Inside a drone's fuselage, a round fuel cartridge lies lengthwise on two supports. This is the front one; ten are needed a year. Datum: thrust line; x forward, y left, z up, in mm.

- Position: rear face at x 275.
- Outside: bonds inside a 1.1 mm shell whose half width is 98, widest at z 26, with its lowest point at z −79.
- Cartridge: 120 diameter, centred at y 0, z 15. It is lifted straight up for refuelling.
- Rails: two upright strips, 4 thick, at y ±38, z −54 to −36. This part is raised onto them from below during assembly.
- Keel: a strip 6 thick and 12 deep along the bottom of the shell.
- Cables: a bundle within 16 diameter passes at y ±63, z −27.
- Cooling air must flow over the cartridge.
- Load: half of a 1.4 kg cartridge at 3 g, about 21 N.

A flat plate can meet every neighbour here, so I cut it by laser from 4 mm birch plywood. It bonds well to the shell and needs no tooling.

The top is cut away above z 10. What remains is a half-round seat of 60 mm radius: the cartridge lifts straight out, and the space above stays open for air.

The rail slots are 4.2 mm wide and run from z −54 up into the seat, so the plate slides up onto the rails from below. About 15 mm of wood remains below each slot. A 6.2 mm notch fits the keel and leaves some 20 mm under the cartridge, ample for 21 N.

The 16 mm cable holes keep nearly 8 mm of wood between themselves and the seat. The outline is sized to the smaller of the hull sections at its two faces, so the square laser edge fits the tapering shell.

The model, in CadQuery:

```python
"""Front cradle, drawn flat: its x and y are the brief's y and z, and its z runs forward from the rear face, at x 275."""

import math
import cadquery as cq

BOND = 0.1  # glue line
HULL = [  # station, half width, keel, widest line, crown
    (-468, 4, 31, 37, 42), (-420, 17, 16, 37, 54), (-350, 34, -2, 36, 70), (-290, 47, -17, 35, 83),
    (-225, 60, -31, 34, 94), (-140, 75, -47, 33, 107), (-50, 87, -61, 32, 117), (60, 96, -72, 31, 125),
    (170, 99, -77, 29, 126), (270, 98, -79, 26, 123), (360, 93, -78, 22, 114), (445, 84, -75, 18, 98),
    (520, 73, -69, 12, 81), (590, 58, -57, 6, 62), (620, 49, -48, 3, 50), (644, 39, -39, 0, 39)]
FULLNESS = 2.35  # of the upper half of a section; 2 is an ellipse
NOSE_END = HULL[-1][0]
SHELL_WALL = 1.1
LINING = SHELL_WALL + 0.15  # outside of the hull to what is bonded into it
PLY = 4
THICK_PLY = 6
CRADLE_X = (180, 275)
KEEL_DEPTH = 12
RAIL_Y = 38
RAIL_BOTTOM = -54
WIRE_WAY, WIRE_WAY_D = (63, -27), 16
CARTRIDGE_Z = 15
CAN_D = 120


def rad(angle):
    return math.radians(angle)


def polar(r, angle):
    return r * math.cos(rad(angle)), r * math.sin(rad(angle))


def hull_row(x):
    """Half width, keel, widest line and crown at a station, on a fair curve through HULL."""
    k = min(max(sum(r[0] <= x for r in HULL) - 1, 0), len(HULL) - 2)
    step = HULL[k + 1][0] - HULL[k][0]
    t = (x - HULL[k][0]) / step

    def slope(i, j):
        a, b = HULL[max(i - 1, 0)], HULL[min(i + 1, len(HULL) - 1)]
        return (b[j] - a[j]) / (b[0] - a[0]) * step

    return [(1 - t) ** 2 * ((1 + 2 * t) * HULL[k][j] + t * slope(k, j)) + t * t * ((3 - 2 * t) * HULL[k + 1][j] + (t - 1) * slope(k + 1, j)) for j in (1, 2, 3, 4)]


def hull_sizes(x, inset=0.0):
    """The same, inset square to the skin, with the fullness, which fades to a circle at the motor."""
    (width, keel, mid, crown), ahead = hull_row(x), hull_row(x + 1)
    width, keel, crown = (v + way * inset * math.hypot(1, w - v) for v, w, way in ((width, ahead[0], -1), (keel, ahead[1], 1), (crown, ahead[3], -1)))
    return width, keel, mid, crown, 2 + (FULLNESS - 2) * math.tanh(max(NOSE_END - x, 0) / 60)


def half_outline(x, inset, side):
    """One side of a section, from keel to crown."""
    width, keel, mid, crown, n = hull_sizes(x, inset)
    points = []
    for k in range(13):
        c, s = polar(1, 15 * k - 90)
        r = (abs(c) ** n + abs(s) ** n) ** (-1 / n) if s > 0 else 1
        points.append(cq.Vector(side * width * c * r * (0 < k < 12), mid + s * r * (crown - mid if s > 0 else mid - keel), 0))
    ways = [cq.Vector(way * side * width * math.pi / 12, 0, 0) for way in (1, -1)]
    return cq.Edge.makeSpline(points, tangents=ways, parameters=list(range(13)), scale=False)


def frame_outline(x, inset=LINING):
    """The outline of a frame (y, z as its x, y) that fits the hull through the ply's thickness."""
    both = [cq.Wire.assembleEdges([half_outline(at, inset, side) for side in (1, -1)]) for at in (x, x + PLY)]
    return min(both, key=lambda wire: cq.Face.makeFromWires(wire).Area())


def keel_notch(x):
    """The notch in a frame for the keel."""
    inner = max(hull_sizes(at, LINING)[1] for at in (x, x + PLY)) + KEEL_DEPTH + BOND
    return cq.Workplane("XY").center(0, inner - 20).rect(THICK_PLY + 2 * BOND, 40).extrude(PLY)


x = CRADLE_X[1]

cradle = (
    cq.Workplane("XY")
    .add(frame_outline(x))
    .toPending()
    .extrude(PLY)
    .cut(keel_notch(x))
    .pushPoints([(0, CARTRIDGE_Z)])
    .circle(CAN_D / 2)
    .cutBlind(PLY)
    .pushPoints([(0, CARTRIDGE_Z + 95)])
    .rect(220, 200)
    .cutBlind(PLY)
    .pushPoints([(side * RAIL_Y, RAIL_BOTTOM + 20) for side in (-1, 1)])
    .rect(PLY + 2 * BOND, 40)
    .cutBlind(PLY)
    .pushPoints([(side * WIRE_WAY[0], WIRE_WAY[1]) for side in (-1, 1)])
    .circle(WIRE_WAY_D / 2)
    .cutBlind(PLY)
)

result = cradle
```
